In the lifting seat of a child's standing frame, one of these pins carries the foot of the lift actuator and another the foot of a gas spring. Each spans two 4 mm steel plates whose inner faces are 60 mm apart, through reamed 14 mm holes, and carries an eye 20 mm wide with a 14.1 mm bore, held midway between them. The actuator presses with 5.9 kN when the child thrusts backward and can hold 8 kN at rest, the joint must come apart from outside with hand tools, and 500 pins are needed a year.

This is a beam loaded in the middle. With 64 mm between plate centres and the load spread over 20 mm, 8 kN bends it with 108 Nm. On a diameter of 13.9 mm that is 410 MPa, more than untreated carbon steel should carry. I turn it from 42CrMo4 and harden it to 44 HRC, which yields at about 1,250 MPa, then blacken it, which adds almost nothing to the fit.

The pin is plain and 68 mm long, flush with the outer faces of the plates, so it pushes straight through. Each end is tapped M8, 19 mm deep, for a flanged screw that keeps it in place. The two drilled holes stop short of each other and leave about 18 mm solid in the middle, where the bending is greatest. Chamfers of 0.5 mm lead it into the reamed holes.

CAD program (build123d, mm):

```python
"""Foot pin. 300 MPa under the actuator's 5900 N, 410 MPa under 8000 N."""

import math
from build123d import *

PLATE = 4
PITCH = {3: 0.5, 4: 0.7, 5: 0.8, 6: 1, 8: 1.25, 12: 1.75}
LEAD_IN = 0.5
RUN = 0.1
INNER_POST = (35, 60, 3, 5)
CHEEK_IN = INNER_POST[1] / 2
CHEEK_OUT = CHEEK_IN + PLATE
PIN_D = 14
PIN_THREAD = {6: 18, 8: 19}


def outline(corners):
    """A face from corners (x, y) or (x, y, radius)."""
    runs = []
    for before, here, after in zip(corners[-1:] + corners[:-1], corners, corners[1:] + corners[:1]):
        p = Vector(*here[:2])
        if len(here) < 3:
            runs.append((p, None, p))
            continue
        a, b = (Vector(*before[:2]) - p).normalized(), (Vector(*after[:2]) - p).normalized()
        half = math.acos(a.dot(b)) / 2
        back = here[2] / math.tan(half)
        runs.append((p + a * back, p + (a + b).normalized() * (here[2] / math.sin(half) - here[2]), p + b * back))
    return joined(runs)


def joined(runs):
    with BuildSketch() as face:
        with BuildLine():
            for (start, middle, end), following in zip(runs, runs[1:] + runs[:1]):
                if middle is not None:
                    ThreePointArc(start, middle, end)
                if (following[0] - end).length > 1e-6:
                    Line(end, following[0])
        make_face()
    return face.sketch if face.sketch.face().normal_at().Z > 0 else Sketch([-face.sketch.face()])


def half_section(points):
    """A turned piece's half section from (radius, z)."""
    return Plane.XZ * outline(points)


def tapped(d, depth, top=0):
    """The half section of a blind tapped hole down from top, with the drill's run-on and point."""
    core, floor = (d - PITCH[d]) / 2, top - depth - 3 * PITCH[d]
    return half_section([(0, top), (d / 2 + 0.3, top), (d / 2, top - 0.3), (d / 2, top - depth), (core, top - depth), (core, floor), (0, floor - 0.6 * core)])


d = PIN_D
length = 2 * CHEEK_OUT
thread = 8
spigot = None
depth = None

r, half = (d - RUN) / 2, length / 2
step, end, top = ([(r, half), (spigot[0] / 2, half)], spigot[0] / 2, half + spigot[1]) if spigot else ([], r, half)
with BuildPart() as pin:
    revolve(half_section([(0, 0), (r, 0), *step, (end, top - LEAD_IN), (end - LEAD_IN, top), (0, top)]))
    revolve(tapped(thread, depth or PIN_THREAD[thread], top), mode=Mode.SUBTRACT)
    mirror(about=Plane.XY)

result = pin.part
```
